One of two swing arms beside a sprung drive wheel; this one also carries the brake. Datum: pivot axis, x to the axle, y up, depth from the wheel-side face.

- Pivot: 28 mm shaft end; its 32 mm cap seats at depth 21.
- Hub flange at (150, 0): 105 mm, enters 8 mm; four M6 on 94 mm at ±15° and ±165°; 6 mm dowel at (197, 0), 8 mm proud. Keep its 26 mm bearing in. A 125 mm cover turns round it, to depth 3.
- Brake at depth 25: three M4 on 72 mm, first on +x; 10 mm shaft.
- Two M6 grease fittings, 46.5 mm from the axle, ±60°.
- Shock sleeve: 20 mm, at (44, −45).
- Stop post: ends 75 mm from the axle at 112°, arm level.

Loads: hub 4.9 kN up, or 8 kN with 1.45 kN sideways; post 7.5 kN; shock 2.6 kN. 1,200 a year.

The post pushes straight at the axle, so most of the wheel load goes through the hub end and never bends the arm. I make that end a disc of 75 mm radius, whose edge meets the post.

Sideways load matters more. It bends the narrow ring round the pivot bore, 50 mm outside and 28 mm inside: 1,450 × 150 N mm over a section modulus of about 2,070 mm³ gives 105 MPa. 6061-T6 plate, 25 mm thick, bears that and mills quickly in two set-ups. Inside corners have 6.5 mm radii for the cutter, and the neck 20 mm.

The wheel side has a 105 mm seat, 8 mm deep, inside a 127 mm recess, 4 mm deep, which clears the turning cover by 1 mm. A 22 mm hole passes the brake shaft and still covers the edge of the 26 mm bearing. The dowel sits in a slot, so it only sets the angle and the 105 mm seat does the centring. The outer 10 mm of the disc is cut away below the level of the shock lug.

The model, in FreeCAD:

```python
"""Far arm, the one with the brake: its wheel-side face is on z = 0, and the brief's depth runs toward -z."""

import FreeCAD as App
import Part
from FreeCAD import Vector
from math import cos, radians, sin, sqrt, tan

ARM_LENGTH = 150
LEAD = 0.5  # lead-in chamfer
RUN = 0.05
METRIC = {3: (0.5, 3.4, 5.5, 3), 4: (0.7, 4.5, 7, 4), 5: (0.8, 5.5, 8.5, 5), 6: (1, 6.6, 10, 6), 8: (1.25, 9, 13, 8), 12: (1.75, 13.5, 18, 12)}
DOWEL_D = 6
DOWEL_DEPTH = 9
DOWEL_SLOT = 2
ARM_T = 25
BOSS_R = 25
DISC_R, ARM_FLARE, NECK_R, STEP_DEPTH = 75, 11.5, 20, 10
LOWER_EYE, LUG_R, LUG_NOTCH, MILL_R = (44, -45), 16.5, -38, 6.5
PIVOT_END = 28
PIVOT_MOUTH = 1
CAP_D = 32
CAP_T = 4
HUB_PCD, HUB_ANGLES, HUB_SINK, HUB_RECESS = 94, (15, 165, 195, 345), 8, 8  # four M6
BRAKE_PCD = 72
BRAKE_BORE = 22
SLEEVE_D = 20
FLANGE_D = 105
COVER_ROOM = 127
COVER_RECESS = 4
GREASE_R = 46.5
GREASE_ANGLES = (-60, 60)


def polar(r, angle):
    return r * cos(radians(angle)), r * sin(radians(angle))


def around(d, count, first=0):
    return [polar(d / 2, first + k * 360 / count) for k in range(count)]


GREASE_HOLES = [polar(GREASE_R, a) for a in GREASE_ANGLES]
HUB_SCREWS, HUB_DOWEL = [polar(HUB_PCD / 2, a) for a in HUB_ANGLES], (HUB_PCD / 2, 0)
ARM_SCREWS = [(ARM_LENGTH + x, y) for x, y in HUB_SCREWS]
ARM_DOWEL = (ARM_LENGTH + HUB_DOWEL[0], 0)


def drilled(points, d, z0, z1):
    """The cylinders of a group of holes from z0 to z1."""
    return [Part.makeCylinder(d / 2, abs(z1 - z0), Vector(x, y, min(z0, z1))) for x, y in points]


def mouths(points, d, z, way, size=LEAD):
    """Countersinks at the mouths of holes in a face that looks up (1) or down (-1)."""
    return [Part.makeCone(d / 2 + size, d / 2, size, Vector(x, y, z), Vector(0, 0, -way)) for x, y in points]


def near(solid, point):
    """The upright edge nearest to a point of the outline."""
    upright = [e for e in solid.Edges if e.BoundBox.ZLength > ARM_T / 2]
    return min(upright, key=lambda e: e.CenterOfMass.distanceToPoint(Vector(*point, ARM_T / 2)))


ARM_FLAT = LOWER_EYE[1] - LUG_R


def arm_blank():
    """The arm's outline at full thickness, with its inner corners rounded."""
    def on_flank(way, x):
        x0, y0 = polar(BOSS_R, way * (90 + ARM_FLARE))
        return x, y0 + way * (x - x0) * tan(radians(ARM_FLARE))

    def arc(*points):
        return [Part.Arc(*[Vector(*p, 0) for p in points]).toShape()]

    def lines(*points):
        return Part.makePolygon([Vector(*p, 0) for p in points]).Edges

    front, rear = LOWER_EYE[0] - LUG_R, LOWER_EYE[0] + LUG_R
    upper, lower = polar(BOSS_R, 90 + ARM_FLARE), polar(BOSS_R, -90 - ARM_FLARE)
    outline = Part.Wire(
        arc(upper, (-BOSS_R, 0), lower)
        + lines(lower, on_flank(-1, front), (front, LOWER_EYE[1]))
        + arc((front, LOWER_EYE[1]), (LOWER_EYE[0], ARM_FLAT), (rear, LOWER_EYE[1]))
        + lines((rear, LOWER_EYE[1]), (rear, LUG_NOTCH), (ARM_LENGTH, LUG_NOTCH), on_flank(1, ARM_LENGTH), upper)
    )
    blank = Part.Face(outline).extrude(Vector(0, 0, ARM_T))
    blank = blank.fuse(Part.makeCylinder(DISC_R, ARM_T, Vector(ARM_LENGTH, 0, 0))).removeSplitter()
    corners = (on_flank(-1, front), (rear, LUG_NOTCH), (ARM_LENGTH - sqrt(DISC_R**2 - LUG_NOTCH**2), LUG_NOTCH))
    blank = blank.makeFillet(MILL_R, [near(blank, p) for p in corners])
    return blank.makeFillet(NECK_R, [near(blank, on_flank(1, ARM_LENGTH - DISC_R))])


def dowel_slot():
    x, y = ARM_DOWEL
    half, r = DOWEL_SLOT / 2, (DOWEL_D + RUN) / 2
    a, b = Vector(x - half, y - r, HUB_RECESS), Vector(x + half, y - r, HUB_RECESS)
    c, d = Vector(x + half, y + r, HUB_RECESS), Vector(x - half, y + r, HUB_RECESS)
    outline = Part.Wire([
        Part.LineSegment(a, b).toShape(),
        Part.Arc(b, Vector(x + half + r, y, HUB_RECESS), c).toShape(),
        Part.LineSegment(c, d).toShape(),
        Part.Arc(d, Vector(x - half - r, y, HUB_RECESS), a).toShape(),
    ])
    return Part.Face(outline).extrude(Vector(0, 0, DOWEL_DEPTH))


BRAKE_HOLES = [(ARM_LENGTH + x, y) for x, y in around(BRAKE_PCD, 3)]
FAR_TAPPED = {4: BRAKE_HOLES, 6: [(ARM_LENGTH + x, y) for x, y in GREASE_HOLES]}


def swing_arm(centre_bore, tapped):
    """An arm with its inner face on z = 0."""
    axle, pivot = [(ARM_LENGTH, 0)], [(0, 0)]
    cuts = [Part.makeBox(2 * DISC_R, DISC_R, STEP_DEPTH, Vector(ARM_LENGTH - DISC_R, ARM_FLAT - DISC_R, ARM_T - STEP_DEPTH))]
    cuts += drilled(pivot, PIVOT_END, 0, ARM_T)
    cuts += drilled(pivot, CAP_D + 0.5, ARM_T, ARM_T - CAP_T)
    cuts += drilled([LOWER_EYE], SLEEVE_D, 0, ARM_T)
    cuts += drilled(axle, COVER_ROOM, 0, COVER_RECESS)
    cuts += drilled(axle, FLANGE_D, 0, HUB_RECESS)
    cuts += drilled(axle, centre_bore, 0, ARM_T)
    cuts += drilled(ARM_SCREWS, METRIC[6][1], 0, ARM_T)
    cuts += drilled(ARM_SCREWS, 11, ARM_T, ARM_T - HUB_SINK)
    cuts.append(dowel_slot())  # the dowel only clocks the flange
    for size, places in tapped.items():
        cuts += drilled(places, size, HUB_RECESS, ARM_T)
    cuts += mouths(axle, FLANGE_D, COVER_RECESS, -1) + mouths(pivot, PIVOT_END, 0, -1, PIVOT_MOUTH)
    cuts += mouths([LOWER_EYE], SLEEVE_D, ARM_T, 1, 0.3) + mouths(axle, centre_bore, ARM_T, 1)

    arm = arm_blank()
    for tool in cuts:
        arm = arm.cut(tool)
    return arm.removeSplitter()


result = swing_arm(BRAKE_BORE, FAR_TAPPED).mirror(Vector(0, 0, 0), Vector(0, 0, 1))
Part.show(result)
```
